This hollow shaft, one of 1,000 a year, spins at up to 5,200 rpm round a 19.97 mm tube and carries a joint motor's rotor, with 2.6 N m of torque and 156 N of thrust. From its front end it takes: a 25 mm seal lip within 3 mm; a cam of 26 mm bore at 6.5 to 11.5, with four M2.5 screws on a 31 mm circle; a 38 mm seal at 14.5 to 19.5; a 40 x 52 x 7 bearing at 24 to 31; a rotor of 35 mm bore at 35 to 56; a 30 x 42 x 7 bearing at 59.5 to 66.5. Behind these follow a brake hub of 28 mm bore up to 74.5, with a 3 x 3 x 6 key and a circlip, and an encoder hub of 26 mm bore at 81.7 to 89.5, which needs 0.7 mm of axial adjustment and two set screws.

Two seals, two bearings and a key ask for a hard, tough shaft: 42CrMo4, turned from toughened bar and drilled to 21 mm, which clears the tube by 0.5 mm. Both seal tracks are induction hardened. All journals are ground in one holding, so cam and rotor share one axis.

The diameters rise from the front to a 43 mm collar and fall behind it. Cam, front bearing and both seals go on from the front, everything else from the rear, and no part drags over another's seat. The cam's pilot is 25.99 mm, with 0.01 mm of play, since the cam must run true.

The keyway is 1.8 mm deep and leaves 1.7 mm of wall over the bore, the thinnest place. The step for the encoder hub lies 0.7 mm ahead of the hub, which is its adjustment. Two flats at 90 degrees take the set screws, so their marks don't jam the hub.

The model, in FreeCAD:

```python
"""Motor shaft, built about z from its front end; the X_ stations count from the actuator's output face, 9 mm ahead of that end."""

import math
import FreeCAD as App
import Part
from FreeCAD import Vector

EDGE, LEAD = 0.3, 0.5  # edge break, lead-in chamfer
PILOT_PLAY = 0.03
BEARING_PRESS = 0.01
GEAR_PLAY = 0.01
PITCH = {2.5: 0.45, 3: 0.5, 4: 0.7, 12: 1.5}
X_SHAFT = 9
X_CAM_SEAT = 20.5
X_FRONT_BEARING = 33
X_STACK = 45
X_REAR_BEARING = 68.5
X_CLIP = 83.5
X_ENCODER = 90.7
X_SHAFT_END = 98
NOSE_SEAL = (25, 32, 4)
SHAFT_SEAL = (38, 47, 5)
CAM_BORE = 26
CAM_WEB_T = 5
CAM_PCD = 31
CAM_SCREWS = 4
CAM_THREAD_L = 6
STACK_L = 20
YOKE_PRESS = 0.05
YOKE_BORE = 35
YOKE_LIP = 1
FRONT_BEARING, REAR_BEARING = (40, 52, 7), (30, 42, 7)  # 6808, which passes clear over the seal's track, and 6806
SHAFT_BORE, NOSE_D, COLLAR_D, REAR_SHOULDER_D, HUB_BORE, ENCODER_BORE = 21, NOSE_SEAL[0], 43, 33, 28, 26
KEY_W = 3
KEY_L = 6
KEY_SUNK = 1.8
CLIP_GROOVE_D = 26.6
CLIP_GROOVE_W = 1.6
SET_SCREW_ANGLES = (0, 90)
FLAT_DEPTH = 0.5
FLAT_L = 5
ENCODER_SLIDE = 0.7  # room between the hub and the shaft's step, in which the sensor's gap is set
X_REAR_STOP = X_REAR_BEARING + REAR_BEARING[2]
X_KEY = (X_REAR_STOP + X_CLIP) / 2


def polar(d, angle):
    return d / 2 * math.cos(math.radians(angle)), d / 2 * math.sin(math.radians(angle))


def spaced(count, start=0):
    return [start + 360 * k / count for k in range(count)]


def bolt_circle(d, count, start=0):
    return [polar(d, angle) for angle in spaced(count, start)]


CAM_SCREW_AT = bolt_circle(CAM_PCD, CAM_SCREWS, 180 / CAM_SCREWS)


def turned(outside, inside):
    """The section with all three values at each corner, measured from its own front face."""
    front = outside[0][1]
    return tuple([(d, x - front, edge[0] if edge else 0) for d, x, *edge in side] for side in (outside, inside))


X_CAM_WEB = X_CAM_SEAT - CAM_WEB_T
X_YOKE, X_YOKE_END, X_COLLAR = X_STACK - YOKE_LIP, X_STACK + STACK_L, X_FRONT_BEARING + FRONT_BEARING[2]
FRONT_SEAT_D, REAR_JOURNAL_D = FRONT_BEARING[0] + BEARING_PRESS, REAR_BEARING[0] + BEARING_PRESS
SHAFT = turned(
    [(NOSE_D - PILOT_PLAY, X_SHAFT, LEAD), (NOSE_D - PILOT_PLAY, X_CAM_WEB), (CAM_BORE - GEAR_PLAY, X_CAM_WEB, 0.2), (CAM_BORE - GEAR_PLAY, X_CAM_SEAT),
     (SHAFT_SEAL[0], X_CAM_SEAT, 1), (SHAFT_SEAL[0], X_FRONT_BEARING - LEAD), (FRONT_SEAT_D, X_FRONT_BEARING - LEAD, LEAD), (FRONT_SEAT_D, X_COLLAR),
     (COLLAR_D, X_COLLAR), (COLLAR_D, X_YOKE), (YOKE_BORE + YOKE_PRESS, X_YOKE), (YOKE_BORE + YOKE_PRESS, X_YOKE_END, LEAD),
     (REAR_SHOULDER_D, X_YOKE_END), (REAR_SHOULDER_D, X_REAR_BEARING), (REAR_JOURNAL_D, X_REAR_BEARING), (REAR_JOURNAL_D, X_REAR_STOP - 0.2, EDGE),
     (HUB_BORE - PILOT_PLAY, X_REAR_STOP - 0.2), (HUB_BORE - PILOT_PLAY, X_ENCODER - ENCODER_SLIDE, EDGE),
     (ENCODER_BORE - PILOT_PLAY, X_ENCODER - ENCODER_SLIDE), (ENCODER_BORE - PILOT_PLAY, X_SHAFT_END, EDGE)],
    [(SHAFT_BORE, X_SHAFT, EDGE), (SHAFT_BORE, X_SHAFT_END, EDGE)])


def revolved(points):
    """The solid turned about z from a closed outline in the XZ plane."""
    face = Part.Face(Part.makePolygon(points + points[:1]))
    return face.revolve(Vector(0, 0, 0), Vector(0, 0, 1), 360)


def half_section(outside, inside):
    """The outline that a turned piece is revolved from."""
    corners = outside + inside[::-1]
    points = []
    for i, (d, z, bevel) in enumerate(corners):
        corner = Vector(d / 2, 0, z)
        if bevel:
            for near_d, near_z, _ in (corners[i - 1], corners[(i + 1) % len(corners)]):
                way = Vector(near_d / 2, 0, near_z) - corner
                way.normalize()
                points.append(corner + way * bevel)
        else:
            points.append(corner)
    return points


def groove(bore, d, start, width):
    """A ring-shaped groove between two diameters."""
    base = Vector(0, 0, start)
    return Part.makeCylinder(d / 2, width, base).cut(Part.makeCylinder(bore / 2, width, base))


def blind_holes(places, d, face, depth, drill_d, drill_depth):
    """Tapped or reamed holes in the face at that z, with the drilled hole and its point below; depths are signed."""
    way = math.copysign(1, depth)
    point = drill_d / 2 / math.tan(math.radians(70))
    outline = [(0, 0), (d / 2, 0), (d / 2, depth), (drill_d / 2, depth), (drill_d / 2, drill_depth), (0, drill_depth + way * point)]
    tool = revolved([Vector(x, 0, z) for x, z in outline])
    return [tool.translated(Vector(x, y, face)) for x, y in places]


def tapped_holes(places, m, face, depth):
    return blind_holes(places, m, face, depth, m - PITCH[m], depth + math.copysign(3 * PITCH[m], depth))


def keyway(x, z):
    """The round-ended slot for the key, cut outwards from its floor at that x."""
    r, half = KEY_W / 2, (KEY_L - KEY_W) / 2
    a, b = Vector(x, r, z - half), Vector(x, r, z + half)
    c, d = Vector(x, -r, z + half), Vector(x, -r, z - half)
    outline = Part.Wire([
        Part.LineSegment(a, b).toShape(),
        Part.Arc(b, Vector(x, 0, z + half + r), c).toShape(),
        Part.LineSegment(c, d).toShape(),
        Part.Arc(d, Vector(x, 0, z - half - r), a).toShape(),
    ])
    return Part.Face(outline).extrude(Vector(KEY_W, 0, 0))


shaft = revolved(half_section(*SHAFT))
shaft = shaft.cut(groove(CLIP_GROOVE_D, COLLAR_D, X_CLIP - X_SHAFT, CLIP_GROOVE_W))
shaft = shaft.cut(keyway(HUB_BORE / 2 - KEY_SUNK, X_KEY - X_SHAFT))
flat = Part.makeBox(2 * FLAT_DEPTH, ENCODER_BORE / 2, FLAT_L,
                    Vector(ENCODER_BORE / 2 - FLAT_DEPTH, -ENCODER_BORE / 4, X_SHAFT_END - X_SHAFT - FLAT_L))
for angle in SET_SCREW_ANGLES:
    shaft = shaft.cut(flat.rotated(Vector(0, 0, 0), Vector(0, 0, 1), angle))
for hole in tapped_holes(CAM_SCREW_AT, 2.5, X_CAM_SEAT - X_SHAFT, CAM_THREAD_L):
    shaft = shaft.cut(hole)

result = shaft.removeSplitter()
Part.show(result)
```
